Inside a rack panel, this part carries splice trays, fibre slack and cable anchors, 20 N in all, and runs out 200 mm, where its front may be knocked sideways with 250 N. From the middle (x), the front face (y) and the underside (z): slides at x = ±193.2 have M4 threads at y = 42, 117 and 192, z = 20; the front plate's back is at y = 1.2, with M3 screws at x = ±200, z = 8.55 and 34.95, and adapter screws behind it down to z = 11.75; latches fill z = 13 to 30.5 back to y = 7.5, and their 5.2 mm springs cross x = 193 at y = 12. Stops wait at y = 10, x = 183 to 203, above z = 36.5; the housing leaves z = 1.2 to 42.3; M4 studs are due at (±28, 133) and (±135, 117), M20 glands at x = ±105 and ±165, z = 21.75, anchor posts at y = 178 before them, and an M4 earth stud in the back wall at x = -70, z = 21.75; 4,000 a year.

A folded pan of 1.2 mm DC01, punched and powder coated, gives floor, walls and fixings in one piece. It is 386 mm wide, which leaves 0.2 mm at each slide for the coats. The floor's underside at z = 2.6 has 1.4 mm to sag.

The side walls end at z = 35.5 to pass under the stops, and the taller middle of the back wall passes between them. Each side wall laps round the back wall and takes a rivet, which closes the corner against sideways knocks.

At the front, a lip up to z = 11 stays below the adapter screws. Four tabs with tapped collars give the M3 screws 2.4 mm of thread. The upper tabs' rear edges meet the stops. The side walls start at y = 8.5, behind the latches, with an 8 mm notch for each spring.

Embossed pads sink the post screws' heads above the floor's underside, and four raised bridges take cable ties.

The model, in FreeCAD:

```python
"""Drawer."""

import math

import FreeCAD as App
import Part
from FreeCAD import Vector

H = 43.5
MID = H / 2
T, COAT = 1.2, 0.2  # sheet, and room for the powder between two sheets
BEND = 2 * T
M3 = 3
M4 = 4
M4_CLEAR = 4.5
COLLAR_H = 1.2  # tapped collars
PAD_D, PAD_H = 10, 3  # embossed pads, each with a screw's head sunk in its back
COVER_X = 211.5
SEAM = 10
BASE_X = COVER_X - T - COAT
SLIDE_W = 12.7
SLIDE_Y, SLIDE_Z, SLIDE_HOLES = 18, 20, (24, 99, 174)
SLIDE_X = BASE_X - T - PAD_H
PLATE_SCREW_X, PLATE_SCREW_RISE = 200, 13.2
SEAT_END = 16.5
DRAWER_X, DRAWER_Z = SLIDE_X - SLIDE_W - COAT, 2.6  # the slides keep their full width between the powdered walls
FLOOR = DRAWER_Z + T
DRAWER_BACK, DRAWER_TOP, SIDE_TOP = 205, 41, 35.5  # the side walls pass under the stops
SIDE_FRONT, SPRING_GAP = 8.5, 8  # they end behind the latches, and are notched for the springs
LIP_TOP, SHOULDER_X = 11, 180  # the front lip passes under the adapters' screws, the back wall between the stops
TAB_W, TAB_END = 7, 204.5  # for the front plate's screws
LOW_TAB_Z, HIGH_TAB_Z = (MID + k * PLATE_SCREW_RISE - TAB_W / 2 for k in (-1, 1))
CORNER_Z, RIVET_X, RIVET_HOLE = 9, 185.5, 3.3  # each side wall laps round the back wall
ENTRY_XS, ENTRY_D = (-165, -105, 105, 165), 20.5  # for M20 glands, which travel with the drawer
ANCHOR_Y = 178
BRIDGE_L, BRIDGE_W, BRIDGE_H = 18, 4, 3  # for cable ties
BRIDGES = [(x, 72) for x in (-150, -60, 60, 150)]  # the pigtails turn at R30 between their boots and these
EARTH_X = -70
TRAY_Y = 133
TRAY_STUD_X = 28
SPOOL_X = 135
SPOOL_Y = 117
PLATE_SCREWS = [(s * PLATE_SCREW_X, MID + k * PLATE_SCREW_RISE) for s in (-1, 1) for k in (1, -1)]
SLIDE_SCREW_YS = [SLIDE_Y + y for y in SLIDE_HOLES]
TRAY_STUDS = [(s * TRAY_STUD_X, TRAY_Y) for s in (-1, 1)]
SPOOL_STUDS = [(s * SPOOL_X, SPOOL_Y) for s in (-1, 1)]
ANCHORS = [(x, ANCHOR_Y) for x in ENTRY_XS]

X, Y, Z = Vector(1, 0, 0), Vector(0, 1, 0), Vector(0, 0, 1)


def folded(*outside, t=T):
    """Section of a bent sheet, from the corners of its outside, counter-clockwise."""
    points = [Vector(*p) for p in outside]
    ways = [(b - a).normalize() for a, b in zip(points, points[1:])]
    # each square bend: its centre, and the directions into and out of it
    bends = [(p + (b - a) * (2 * t), a, b) for p, a, b in zip(points[1:-1], ways, ways[1:])]
    start, end = points[0], points[-1]
    start_in = start + ways[1] * t
    end_in = end - ways[-2] * t

    edges = []
    last = start
    for c, a, b in bends:
        p, q = c - b * (2 * t), c + a * (2 * t)
        edges.append(Part.makeLine(last, p))
        edges.append(Part.Arc(p, c + (a - b) * (math.sqrt(2) * t), q).toShape())
        last = q
    edges.append(Part.makeLine(last, end))
    edges.append(Part.makeLine(end, end_in))
    last = end_in
    for c, a, b in reversed(bends):
        p, q = c + a * t, c - b * t
        edges.append(Part.makeLine(last, p))
        edges.append(Part.Arc(p, c + (a - b) * (t / math.sqrt(2)), q).toShape())
        last = q
    edges.append(Part.makeLine(last, start_in))
    edges.append(Part.makeLine(start_in, start))
    return Part.Face(Part.Wire(edges))


def emboss(body, form, places):
    """Raises a form from the sheet, and hollows it one thickness lower."""
    for x, y in places:
        body = body.fuse(form.translated(Vector(x, y, FLOOR))).cut(form.translated(Vector(x, y, FLOOR - T)))
    return body


def screw_pads(body, places):
    """Embossed pads with walls of 45 degrees, pierced for M4."""
    pad = Part.makeCone(PAD_D / 2 + PAD_H, PAD_D / 2, PAD_H)
    body = emboss(body, pad, places)
    for x, y in places:
        body = body.cut(Part.makeCylinder(M4_CLEAR / 2, PAD_H, Vector(x, y, FLOOR)))
    return body


def tapped_collars(body, d, places):
    for x, z in places:
        collar = Part.makeCylinder((d + T) / 2, COLLAR_H, Vector(x, 2 * T, z), Y)
        hole = Part.makeCylinder(d / 2, 4 * T, Vector(x, 0, z), Y)
        body = body.fuse(collar).cut(hole)
    return body


floor_x, floor_y, lap = DRAWER_X - BEND, DRAWER_BACK - BEND, DRAWER_BACK + COAT + T
bridge = Part.Face(Part.makePolygon([
    Vector(-BRIDGE_L / 2, -BRIDGE_W / 2, 0),
    Vector(BRIDGE_L / 2, -BRIDGE_W / 2, 0),
    Vector(BRIDGE_L / 2 - BRIDGE_H, -BRIDGE_W / 2, BRIDGE_H),
    Vector(BRIDGE_H - BRIDGE_L / 2, -BRIDGE_W / 2, BRIDGE_H),
    Vector(-BRIDGE_L / 2, -BRIDGE_W / 2, 0),
])).extrude(Y * BRIDGE_W)

# the right half: floor with lip and back wall, side wall, its lap, and two tabs
drawer = folded(
    (0, T, LIP_TOP), (0, T, DRAWER_Z), (0, DRAWER_BACK, DRAWER_Z), (0, DRAWER_BACK, SIDE_TOP)
).extrude(X * floor_x)
drawer = drawer.fuse(
    Part.makeBox(SHOULDER_X, T, DRAWER_TOP - SIDE_TOP, Vector(0, DRAWER_BACK - T, SIDE_TOP))
)
drawer = drawer.fuse(
    folded(
        (SHOULDER_X, SIDE_FRONT, DRAWER_Z), (DRAWER_X, SIDE_FRONT, DRAWER_Z), (DRAWER_X, SIDE_FRONT, SIDE_TOP)
    ).extrude(Y * (floor_y - SIDE_FRONT))
)
drawer = drawer.fuse(
    folded(
        (DRAWER_X, floor_y, CORNER_Z), (DRAWER_X, lap, CORNER_Z), (SHOULDER_X, lap, CORNER_Z)
    ).extrude(Z * (SIDE_TOP - CORNER_Z))
)
drawer = drawer.fuse(
    folded(
        (DRAWER_X - T, SEAM, HIGH_TAB_Z), (DRAWER_X - T, T, HIGH_TAB_Z), (TAB_END, T, HIGH_TAB_Z)
    ).extrude(Z * (DRAWER_TOP - HIGH_TAB_Z))
)
drawer = drawer.fuse(
    Part.makeBox(TAB_END - SHOULDER_X, T, TAB_W, Vector(SHOULDER_X, T, LOW_TAB_Z))
)
drawer = drawer.cut(
    Part.makeBox(
        2 * T, 2 * (SEAT_END - SIDE_FRONT), SPRING_GAP,
        Vector(DRAWER_X - T, 2 * SIDE_FRONT - SEAT_END, MID - SPRING_GAP / 2),
    )
)
for y in SLIDE_SCREW_YS:
    drawer = drawer.cut(Part.makeCylinder(M4_CLEAR / 2, 4 * T, Vector(DRAWER_X - 2 * T, y, SLIDE_Z), X))
drawer = drawer.fuse(drawer.mirror(Vector(0, 0, 0), X)).removeSplitter()

drawer = tapped_collars(drawer, M3, PLATE_SCREWS)
drawer = emboss(drawer, bridge, BRIDGES)
drawer = screw_pads(drawer, ANCHORS)
for x, y in TRAY_STUDS + SPOOL_STUDS:  # for clinch studs
    drawer = drawer.cut(Part.makeCylinder(M4 / 2, 4 * T, Vector(x, y, FLOOR - 2 * T)))

for xs, d in ((ENTRY_XS, ENTRY_D), ((-RIVET_X, RIVET_X), RIVET_HOLE), ((EARTH_X,), M4)):
    for x in xs:
        drawer = drawer.cut(Part.makeCylinder(d / 2, 4 * T, Vector(x, DRAWER_BACK - 2 * T, MID), Y))

result = drawer.removeSplitter()
Part.show(result)
```
